The first driven wheel of a small gearbox takes its drive from a motor pinion of 9 teeth, module 0.3, shifted out by 0.4, at 8.25 mm centres. The reduction is 46:9. Heights are from the gear deck. The pinion's teeth reach up to 1.6 mm. The wheel is carried by a hardened hub, 2.77 mm across, whose full diameter runs from 0.25 to 1.35 mm and has a small radius at its upper end, against a shoulder. Another wheel turns above 1.7 mm. A fixed flat stands 7.25 mm from the axis, and a 6.2 mm shaft passes at 10.75 mm on the other side. At stall the tooth force is 8 N and the torque 49 N mm; free speed is about 2,900 rpm. It runs in grease. We build 1,500 gearboxes a year, with one wheel in each.

The load is small, so this wheel can be thin, and height is scarce. A face of 1.1 mm fills the hub's full diameter. With a form factor of 0.35 the teeth see 8 / (0.3 x 1.1 x 0.35) = 69 MPa, which 42CrMo4 bar at 30 HRC carries without further hardening. It is turned and reamed, then hobbed on its bore.

The teeth are shifted in by 0.4 to match the pinion, which keeps the centres at 8.25 mm. That makes the wheel 14.16 mm over its tips and leaves 0.17 mm to the flat and 0.57 mm to the shaft.

The 2.75 mm bore gives 0.02 mm of interference on the hub. A 0.2 mm chamfer at each end clears the radius at the hub's shoulder, and lets the wheel go on either way up.

The part in build123d (millimetres):

```python
"""First wheel, with its underside on z = 0, which is 0.25 mm above the gear deck.

The gear's z0 and z1 are heights from a datum 26 mm below the deck; only their difference, the face width, is used.
"""

import math
from collections import namedtuple
from build123d import *

Gear = namedtuple("Gear", "module teeth shift z0 z1 backlash", defaults=[0.02])
SHIFT = 0.4
TIP_CUT = 0.1
PRESSURE_ANGLE = 20.0
FIRST_WHEEL = Gear(0.3, 46, -SHIFT, 26.25, 27.35)
FIRST_HUB_D = 2.75
BORE_BREAK = 0.2
UNDERSIDE = Plane.XY.rotated((180, 0, 0))


def level(z):
    return Plane.XY.offset(z)


def polar(r, angle):
    return r * math.cos(angle), r * math.sin(angle)


def tip_d(gear):
    return gear.module * (gear.teeth + 2 + 2 * gear.shift - 2 * TIP_CUT * (gear.shift > 0))


def teeth(gear):
    """The outline of an involute spur gear with rounded roots, and a tooth on +x."""
    alpha, pitch, pitch_r = math.radians(PRESSURE_ANGLE), 2 * math.pi / gear.teeth, gear.module * gear.teeth / 2
    base_r, tip_r = pitch_r * math.cos(alpha), tip_d(gear) / 2
    root_r = pitch_r + (gear.shift - 1.25) * gear.module
    foot_r = max(base_r, root_r + 0.25 * gear.module)
    thickness = gear.module * (math.pi / 2 + 2 * gear.shift * math.tan(alpha)) - gear.backlash

    def flank(r, tooth, side):
        roll = math.acos(base_r / r)
        return polar(r, tooth * pitch + side * (thickness / (2 * pitch_r) + math.tan(alpha) - alpha - math.tan(roll) + roll))

    arcs = []
    for k in range(gear.teeth):
        arcs += [[flank(r, k, side) for r in (foot_r, (foot_r + tip_r) / 2, tip_r)[::-side]] for side in (-1, 1)]
        arcs += [[flank(tip_r, k, side) for side in (-1, 0, 1)], [flank(foot_r, k, 1), polar(root_r, (k + 0.5) * pitch), flank(foot_r, k + 1, -1)]]
    return Face(Wire([Edge.make_three_point_arc(*arc) for arc in arcs]))


def width(gear):
    return gear.z1 - gear.z0


gear = FIRST_WHEEL
bore = FIRST_HUB_D

with BuildPart() as wheel:
    extrude(teeth(gear), amount=width(gear))
    with Locations(level(width(gear)), UNDERSIDE):
        CounterSinkHole(bore / 2, bore / 2 + BORE_BREAK, width(gear), 90)

result = wheel.part
```
